The floor of a small rolling water chiller carries everything inside it and the castors below. Dimensions are from the front left corner, x across and y to the back.

- Case walls: welded on top, 374 × 360 mm outside, with corners of 7.5 mm radius.
- Refrigeration unit, 31 kg: four feet 190 × 150 mm apart, centred at (187, 112).
- Pump and tank, 13 kg filled: feet 190 × 80 mm apart, centred at (187, 280).
- Side coil, 3 kg: feet at (24, 110) and (24, 250).
- All these feet have M6 threads that open downward.
- Door magnet: two M3 screws 35 mm apart, centred at (187, 8.5).
- Four castors: 60 mm square plates, 2 mm thick, M6 holes 48 × 48 mm apart.

The complete chiller weighs about 70 kg and is pushed over workshop floors. The compressor vibrates. Build rate: 300 a year.

About 70 kg rolls on this plate, and most of its fasteners end in it. That suggests one thick, flat sheet rather than a thin folded tray with nuts.

I cut it by laser from 6 mm S235. The castors' M6 screws then find six full turns of thread in the plate itself; 3 mm sheet would give only three. The plate weighs about 6 kg, low down where it steadies the chiller.

The outline follows the walls, with the same 7.5 mm corners, so the weld runs along an even edge. The castors are centred 48 mm in from each side.

Units bolt down from below through 6.6 mm holes. The nearest screw heads stay nearly 9 mm clear of the castor plates. The door magnet gets two tapped M3 holes. The floor is coated together with the welded case.

The part in FreeCAD (millimetres):

```python
"""Chiller floor. x and y start at its front left corner, z at the workshop floor, 70 below its underside."""

import math
import FreeCAD as App
import Part
from FreeCAD import Vector

CLEAR = {3: 3.4, 4: 4.5, 5: 5.5, 6: 6.6, 8: 9, 10: 11, 16: 18}
SKIN_T = 1.5
SKIN_R = 6
FLOOR_T = 6
CASTOR_H = 70
CASTOR_PITCH = 48
CASTOR_IN = 48
CHILLER = (374, 360, 705)


def polar(r, angle, about=(0, 0)):
    return about[0] + r * math.cos(math.radians(angle)), about[1] + r * math.sin(math.radians(angle))


def ring(d, n, start=0, about=(0, 0)):
    """n points on a bolt circle."""
    return [polar(d / 2, start + 360 * k / n, about) for k in range(n)]


def corners(w, h, about=(0, 0)):
    return [(about[0] + u * w / 2, about[1] + v * h / 2) for u in (-1, 1) for v in (-1, 1)]


def bore(points, d):
    """Cylinders that cut through the floor."""
    return [Part.makeCylinder(d / 2, FLOOR_T + 2, Vector(x, y, CASTOR_H - 1)) for x, y in points]


COOLER_AT, COOLER_FEET, TANK_AT, TANK_FEET = (CHILLER[0] / 2, 112), (190, 150), (CHILLER[0] / 2, 280), (190, 80)
SIDE_COIL_FEET = [(24, 110), (24, 250)]
CATCH_AT = (CHILLER[0] / 2, SKIN_T + 7)
CATCH_PITCH = 35


def castor_spots(size):
    return corners(size[0] - 2 * CASTOR_IN, size[1] - 2 * CASTOR_IN, (size[0] / 2, size[1] / 2))


size = CHILLER
holes = corners(*COOLER_FEET, COOLER_AT) + corners(*TANK_FEET, TANK_AT) + SIDE_COIL_FEET
screwed = {3: ring(CATCH_PITCH, 2, 0, CATCH_AT)}

floor = Part.makeBox(size[0], size[1], FLOOR_T, Vector(0, 0, CASTOR_H))
floor = floor.makeFillet(SKIN_R + SKIN_T, [e for e in floor.Edges if e.BoundBox.ZLength > FLOOR_T / 2])

cutters = bore([p for at in castor_spots(size) for p in corners(CASTOR_PITCH, CASTOR_PITCH, at)], 6)
cutters += bore(holes, CLEAR[6])
for m, points in screwed.items():
    cutters += bore(points, m)

result = floor.cut(cutters)
Part.show(result)
```
